- Blue armour over the left rump of a white toy kitten; 100,000 a year.
- Datum: x rearward from the shoulder, z up from the floor, y outward from the centre plane, where the right half meets it.
- Trunk beneath: flank at y 29.5, rounding to a centre line through (x, z) (21, 89.5), (38, 90.5), (55, 88.5), (71, 81.5), (83, 70), (86, 55), (79, 40), (65, 29.5).
- Trunk's hip recess: radius 25.5 about (59, 58) at its floor, y 24.5; its wall opens outward at 6 degrees, with a 0.7 mm round at the root.
- Trunk's holes, 2.6 mm: (33, 77) and (43, 44.5), along y.
- Belly: a separate piece, flush with the trunk, below a straight seam through (x, z) (40, 34.3) and (64, 36.4). It goes in from the right after the saddle is cemented on.
- A 9 mm leg stub circles (59, 58) at 3 mm radius.
- The thigh's ring, 27 to 30 mm across, runs at y 25.97. It presses with 37 N when the paw is pushed sideways, and must otherwise run free.
- Tail boss: 18.2 mm, at (85.7, 63.8), axis rising 6 degrees rearward.
- The collar's rear edge reaches x 20.4 at the spine; stay behind it.

The saddle is a colour piece that also serves as a bearing face. I mould it in blue ABS, apart from the white trunk, so the colour edge is the edge of the part.

It follows the trunk at 0.06 mm, room for cement, and is 1.24 mm thick. Its lower front tip laps almost 4 mm over the belly; keep cement off it there, as the belly has yet to slide in behind. A rear panel stands 0.7 mm higher and a wedge on the spine 0.3 mm.

In the hip recess its face lies at y 25.67, so the thigh's ring runs 0.3 mm clear. When the paw is pushed, the 37 N pass through 1.1 mm of plastic straight into the trunk's wall. The recess has a 0.7 mm round at its root.

The stub sweeps 15 mm, so its opening is 17 mm. The tail's opening is 18.6 mm, 0.2 mm clear of the boss all round.

Two tapered 2.4 mm pegs enter the trunk's holes and place the piece while the cement sets. They point along y, like the recess, so the mould needs no slide. The outer edges lean 0.6 degrees for release.

The model, in CadQuery:

```python
"""Saddle left. Here y is up and z outward: the brief's z and y."""

import math
import cadquery as cq

LEAN = math.tan(math.radians(1.5))  # sculpted shells lean in from their parting
BOND = 0.06  # room for cement or adhesive
CRANK = (59, 58)
THROW = 3
STUB = 9
TAIL_ROOT = (85.7, 63.8)
TAIL_TILT = 6
TRUNK = [(-13, 101, -4, 70, 2.6), (-29, 93, -7, 68, 2.4), (-37, 77, -8, 65, 2.2), (-34.5, 59, -6, 61, 2.1), (-29.5, 43, -3, 57, 2.1), (-22.5, 27.5, -1, 53, 2.4),
         (-7, 20, 5, 51, 2.7), (12, 20, 16, 51, 2.7), (30, 22, 29, 52, 2.7), (48, 24.5, 42, 54, 2.6), (65, 29.5, 53, 55, 2.6), (79, 40, 60, 56, 2.5),
         (86, 55, 63, 58, 2.4), (83, 70, 61, 61, 2.4), (71, 81.5, 55, 63, 2.6), (55, 88.5, 46, 64, 2.9), (38, 90.5, 34, 65, 2.8), (21, 89.5, 19, 66, 2.5), (4, 94, 5, 68, 2.6)]
TRUNK_HALF = 29.5
FACET = 24.5  # the flats that the legs swing on
HIP_SEAT = 25.5
SEAT_DRAFT, SEAT_ROUND = 6, 0.7  # of the seats' walls, and the radius at their roots
HIP_OPENING = STUB + 2 * THROW + 1
PLATE, PANEL = 1.3, 2
SADDLE = [[(21.6, 104), (21.7, 92), (24.4, 85), (28.6, 74.5), (30.6, 62), (31.2, 50), (36.5, 40), (42.5, 30.5)], [(42.5, 30.5), (52, 35.5), (66, 38.5), (95, 44)], [(95, 44), (95, 104)], [(95, 104), (21.6, 104)]]
SADDLE_PANEL = [[(33, 106), (32, 93), (28, 87.5)], [(28, 87.5), (35, 83), (39.5, 77), (41, 68)], [(41, 68), (97, 68)], [(97, 68), (97, 106)], [(97, 106), (33, 106)]]
SADDLE_YOKE, YOKE_PROUD = [(20, -1), (33, -1), (33, 2.8), (20, 11.4)], 0.3  # a wedge on the spine, before the panel: x and across
SADDLE_PEGS = [(33, 77, 24), (43, 44.5, 22.6)]
TAIL_SEAT = 7.5
TAIL_BOSS = 18.2  # in the trunk


def ring(points):
    edge = cq.Edge.makeSpline(points, periodic=True, parameters=list(range(len(points) + 1)))
    return cq.Wire.assembleEdges([edge])


def skin(rings, grow=0.0):
    """A smooth solid through rings of points, counter-clockwise from the rim on z = 0 to the small flat at its top, grown square to its surface."""
    grown = []
    for k, points in enumerate(rings):
        below, above = rings[max(k - 1, 0)], rings[min(k + 1, len(rings) - 1)]
        normals = [(points[(j + 1) % len(points)] - points[j - 1]).cross(above[j] - below[j]).normalized() for j in range(len(points))]
        grown.append([p + n * grow for p, n in zip(points, normals)])
    grown[0] = [cq.Vector(p.x, p.y, 0) for p in grown[0]]
    grown[-1] = [cq.Vector(p.x, p.y, rings[-1][0].z + grow) for p in grown[-1]]
    return cq.Solid.makeLoft([ring(points) for points in grown])


def quarter(n, count):
    """Width and height, as fractions, at even steps up a quarter of a superellipse that leans in from its foot."""
    fine = [(math.cos(t) ** (2 / n), math.sin(t) ** (2 / n)) for t in (k * math.pi / 800 for k in range(400))] + [(0, 1)]
    run = [0]
    for a, b in zip(fine, fine[1:]):
        run.append(run[-1] + math.dist(a, b))
    steps = [run[-1] * k / (count - 1) for k in range(count - 1)]
    picks = [fine[sum(r <= step for r in run) - 1] for step in steps] + [(0, 1)]
    return [(f * (1 - 1.5 * LEAN * h), h) for f, h in picks]


def pillow(outline, high):
    """Rings from rows (rim x, rim y, flat x, flat y, n): the rim rounds over to a flat at that height."""
    ways = [quarter(row[4], 10) for row in outline]
    return [[cq.Vector(u + (x - u) * way[k][0], v + (y - v) * way[k][0], high * way[k][1]) for (x, y, u, v, _), way in zip(outline, ways)] for k in range(10)]


def outline(runs, z=0.0, grow=0.0):
    """A counter-clockwise wire through runs of points, which meet in corners."""
    normal = lambda a, b: cq.Vector(b[1] - a[1], a[0] - b[0], 0).normalized()
    corners = [(normal(*runs[k - 1][-2:]), normal(*run[:2])) for k, run in enumerate(runs)]
    corners = [cq.Vector(*run[0], z) + (a + b) * (grow / max(1 + a.dot(b), 0.3)) for run, (a, b) in zip(runs, corners)]
    edges = []
    for k, run in enumerate(runs):
        points = [corners[k], *(cq.Vector(*run[j], z) + normal(run[j - 1], run[j + 1]) * grow for j in range(1, len(run) - 1)), corners[(k + 1) % len(runs)]]
        edges.append(cq.Edge.makeSpline(points) if len(points) > 2 else cq.Edge.makeLine(*points))
    return cq.Wire.assembleEdges(edges)


def prism(runs, z0, z1, grow, draft):
    """The outline, grown, from z0 to z1; it narrows on its way by the draft."""
    inset = abs(z1 - z0) * math.tan(math.radians(draft))
    return cq.Workplane(obj=cq.Solid.makeLoft([outline(runs, z0, grow), outline(runs, z1, grow - inset)], True))


def post(at, d, z0, z1, draft):
    """A round post or hole of diameter d at z0, which narrows toward z1 by the draft."""
    long = z1 - z0
    cone = cq.Solid.makeCone(d / 2, d / 2 - long * math.tan(math.radians(draft)), long, cq.Vector(at[0], at[1], z0), cq.Vector(0, 0, 1))
    return cq.Workplane(obj=cone)


def trunk_skin(grow=0.0):
    return cq.Workplane(obj=skin(pillow(TRUNK, TRUNK_HALF), grow))


def hip_seat(grow=0.0):
    """A seat's root is round on the outside of trunk and saddle."""
    seat = post(CRANK, 2 * (HIP_SEAT - grow), FACET + 0.9 * grow, 36, -SEAT_DRAFT)
    return seat.faces("<Z").edges().fillet(SEAT_ROUND)


def tail_bore(d):
    tilt = math.radians(TAIL_TILT)
    plane = cq.Plane(origin=(*TAIL_ROOT, 0), xDir=(0, 0, -1), normal=(math.cos(tilt), math.sin(tilt), 0))
    return cq.Workplane(plane).workplane(offset=-TAIL_SEAT - 1).circle(d / 2).extrude(TAIL_SEAT + 5)


def make_saddle_left():
    panel = trunk_skin(PANEL).intersect(prism(SADDLE_PANEL, -1, 40, 0.2, 0.6))
    wedge = cq.Workplane("XZ", origin=(0, 80, 0)).polyline(SADDLE_YOKE).close().extrude(-20)
    yoke = trunk_skin(PLATE + YOKE_PROUD).intersect(wedge)

    trunk = trunk_skin(BOND).cut(hip_seat(BOND))
    for p in SADDLE_PEGS:
        trunk = trunk.cut(post(p, 2.4, p[2], 35, -0.55))

    hip_opening = cq.Workplane("XY", origin=(*CRANK, 20)).circle((HIP_OPENING + 1) / 2).extrude(10)

    return (
        trunk_skin(PLATE)
        .union(panel)
        .union(yoke)
        .intersect(prism(SADDLE, -1, 40, 0.1, 0.6))
        .cut(hip_seat(PLATE))
        .cut(trunk)
        .cut(hip_opening)
        .cut(tail_bore(TAIL_BOSS + 0.4))
    )


result = make_saddle_left()
```
